Each wheel of a combat robot turns on a fixed pin between the box's side wall and an outer plastic rail. Four a year.

Distances run outward from the wall's outer face, in mm.

- The wall is 3 mm thick with a reamed 6.0 mm hole. An M3 screw with a 9 mm washer fastens the pin from inside.
- Two bearings, 6 mm bore and 5 mm wide, have centres at 5.5 and 30.5. The first starts at 3. Their inner rings are 8.9 mm across.
- The rail runs from 34.5 to 47.2, with a 6.1 mm hole.
- In a 1 m fall the wheel takes 750 N, at up to 23 from the wall.
- The pin must stay square to the wall, as it sets a belt's tension.
- Overall, the pin may reach 80 from the wall.

Supported at both ends, the pin sees its worst bending at the outer bearing. The rail's share of 750 N is 422 N, acting 10.35 mm away. On a 5.97 mm section of 20.9 mm³ that is 209 MPa. Stainless 303 typically yields near 240 MPa, so a fall shared by four wheels should leave it straight, with little in hand. A landing on one wheel bends it, and it is then replaced.

Turned from bar, it measures 5.97 mm and slides into bearings and wall. An 8.5 mm collar, 3 mm long, sits against the wall and keeps the pin square. Its other face stops the first bearing, touching only the inner ring.

The spigot inside the wall is 2.8 mm long, 0.2 mm short of the wall's thickness. The washer therefore clamps the wall, not the spigot. Both ends are tapped M3, 6 mm deep. The pin ends 60.5 mm out, 13.3 mm past the rail.

CAD program (CadQuery, mm):

```python
"""Axle. Its spigot stands in the side wall, whose outer face is z = 0; the wheel's bearings stop on its collar."""

import math
import cadquery as cq

M3, M4, M5 = 3, 4, 5
COARSE = {M3: 0.5, M4: 0.7, M5: 0.8}
DRILL_POINT = 118
LEAD_IN = 0.4
PLATE = 3
BOX_HALF = 95
PLAY = 0.2  # the spigot ends so far short of the wall's inner face
AXLE_D, AXLE_END, AXLE_COLLAR, AXLE_THREAD, AXLE_SPIGOT = 6, 155.5, 8.5, 6, PLATE - PLAY
AXLE_SEAT = AXLE_D - 0.03  # slides into the bearings and the wall's reamed hole
WHEEL_Y = 98


def drilled_depth(thread, depth):
    return depth + 3 * COARSE[thread]


def tapped_hole(thread, depth):
    """A blind tapped hole along z, with the tap drill's run-out and point."""
    core, deep = (thread - COARSE[thread]) / 2, drilled_depth(thread, depth)
    return (
        cq.Workplane("XZ")
        .polyline([
            (0, 0),
            (thread / 2, 0),
            (thread / 2, depth),
            (core, depth),
            (core, deep),
            (0, deep + core / math.tan(math.radians(DRILL_POINT / 2))),
        ])
        .close()
        .revolve(360, (0, 0), (0, 1))
    )


length = AXLE_END - BOX_HALF
hole = tapped_hole(M3, AXLE_THREAD)
collar = cq.Workplane("XY").circle(AXLE_COLLAR / 2).extrude(WHEEL_Y - BOX_HALF)

axle = (
    cq.Workplane("XY", origin=(0, 0, -AXLE_SPIGOT))
    .circle(AXLE_SEAT / 2)
    .extrude(AXLE_SPIGOT + length)
    .edges("%CIRCLE")
    .chamfer(LEAD_IN)
    .union(collar)
    .cut(hole.translate((0, 0, -AXLE_SPIGOT)))
    .cut(hole.rotate((0, 0, 0), (1, 0, 0), 180).translate((0, 0, length)))
)

result = axle
```
